Front and rear lift levers on one side of a mower must turn together, and this link couples them. Their pins are 302 mm apart, each a fixed sleeve of 14 mm diameter with 7 mm of length between the lever's face and a washer; the pivot nuts come within 45 mm below the pin line. The link must pull and push with 2,500 N when the deck jams, and turn freely on both sleeves despite dust and rain, in a yearly quantity of 800.

Pushing is the harder case, because a slender flat buckles sideways. At 26 × 6 mm the weak-axis inertia is 468 mm⁴, and the Euler load over 302 mm is 10.6 kN, four times the jam load. A 4 mm bar would buckle at 3.2 kN, which leaves too little for a bent or worn link.

In tension the weakest place is beside a hole: (26 − 14.4) × 6 = 70 mm², or 36 MPa.

The 6 mm thickness also leaves 1 mm of end play on the 7 mm sleeves. The holes are 14.4 mm, so the link still turns after powder coat has taken about 0.16 mm of the diameter. Full-round ends keep the same metal around each pin, and the bar's lower edge stays 32 mm above the pivot nuts. The whole link is one laser-cut profile in S235, with no bend or weld.

CAD program (OpenSCAD, mm):

```openscad
// Tie bar.

$fn = 96;

LINK_T = 6;
PIVOT_Y = [-238, 64];
LINK_SLEEVE_D = 14;
SLEEVE_PLAY = 0.4;
SLEEVE_HOLE = LINK_SLEEVE_D + SLEEVE_PLAY;
TIE_W = 26;
eps = 0.01;

// Two round ends joined by their tangents.
module lever(a, ra, b, rb) {
    hull() {
        translate(a) circle(ra);
        translate(b) circle(rb);
    }
}

// A laser-cut plate about the YZ plane, with holes [diameter, y, z].
module flat_piece(t, holes) {
    rotate([90, 0, 90])
        difference() {
            linear_extrude(t, center = true) children();
            for (hole = holes)
                translate([hole[1], hole[2], 0])
                    cylinder(d = hole[0], h = t + 2 * eps, center = true);
        }
}

ends = [[0, 0], [PIVOT_Y[1] - PIVOT_Y[0], 0]];

flat_piece(LINK_T, [for (end = ends) [SLEEVE_HOLE, end[0], end[1]]])
    lever(ends[0], TIE_W / 2, ends[1], TIE_W / 2);
```
